A small pivot that joins a moving plastic eye to a fixed steel lug in a prosthetic finger. It must let the eye turn and keep it from coming off sideways.

Measured inward from the lug's inner face:

- The lug is 1.5 mm thick, with a 2.4 mm hole.
- The eye runs from 0.2 to 1.9 mm. Its bore is 3.2 mm, widened to 4.8 mm from 1.4 mm inward.
- A stump or another link passes close inside: nothing may stand beyond 2 mm.
- Outside the lug, at most 0.5 mm may stand out, because the next finger is near.
- It goes in from the inside, through eye and lug.

Load and motion: up to 60 N across the pivot, swinging 80 degrees or so thousands of times a month, without lubrication, in sweat. The eye must stay free after assembly. 1,000 are needed a year.

The eye must stay free however hard the pivot is fastened, so the bush has a shoulder. It is 3.15 mm across and 1.5 mm long and seats on the lug. The eye's narrow bore takes 1.2 mm of that, which leaves 0.3 mm of end play that closing the rivet cannot take up: 0.2 mm at the lug and 0.1 mm under the head.

The head is 4.4 mm across and 0.4 thick. It sinks into the widened bore and ends flush with the eye at 1.9 mm. A 2.3 mm shank passes through the lug and is rolled over outside to 4 mm across and 0.4 high. A 1.4 mm bore right through makes the shank a tube that rolls over easily.

I turn it from annealed C260 brass, which runs dry against plastic and is soft enough to roll; leaded turning brass would crack at the rim. The bearing length is 1.2 mm, so 60 N gives 60 / (3.15 × 1.2) = 16 MPa. That suits a short peak; wear over years has to be tested.

CAD program (build123d, mm):

```python
"""Pivot bush, drawn as fitted, with its end rolled over. z = 0 is the lug's inner face and z points outward, so what the brief measures inward is negative here."""

from collections import namedtuple
from build123d import *

STRIP = 1.5  # thickness of the lug
Eyelet = namedtuple("Eyelet", "head shoulder shank rolled bore")
FLANGE_EDGE = 0.3
ROOT_GAP = 0.2  # between a lug and the eye beside it
LINK_CHEEK = 1.7  # thickness of the eye
BUSH_HOLE = 3.2
BUSH_RECESS = (4.8, 0.5)
LUG_HOLE = 2.4
BUSH = Eyelet((4.4, 0.4), (BUSH_HOLE - 0.05, ROOT_GAP + LINK_CHEEK - BUSH_RECESS[1] + 0.1), (LUG_HOLE - 0.1, STRIP), (4.0, 0.4), 1.4)


def outline(points, mode=Mode.ADD):
    """A polygon in the open sketch; a point (x, y, r) is a rounded corner."""
    corners = [p[:2] for p in points]
    if sum(a[0] * b[1] - a[1] * b[0] for a, b in zip(corners, corners[1:] + corners[:1])) < 0:
        corners.reverse()
    with BuildSketch() as shape:
        Polygon(*corners, align=None)
        for x, y, r in (p for p in points if len(p) == 3):
            fillet(shape.vertices().sort_by_distance((x, y, 0))[0], r)
    add(shape.sketch, mode=mode)


def revolved(profile):
    with BuildPart() as part:
        with BuildSketch(Plane.XZ):
            outline(profile)
        revolve(axis=Axis.Z)
    return part.part


def rolled_end(e):
    (shank, grip), (across, high) = e.shank, e.rolled
    return [(shank / 2, grip), (across / 2, grip), (across / 2, grip + high, FLANGE_EDGE), (e.bore / 2, grip + high, FLANGE_EDGE)]


e = BUSH
end = rolled_end(BUSH)

(flange, thick), (across, long), shank = e.head, e.shoulder, e.shank[0]
step = [(across / 2, 0), (shank / 2, 0)] if across > shank else []

result = revolved([(e.bore / 2, -long - thick), (flange / 2 - FLANGE_EDGE, -long - thick), (flange / 2, FLANGE_EDGE - long - thick), (flange / 2, -long), (across / 2, -long), *step, *end])
```
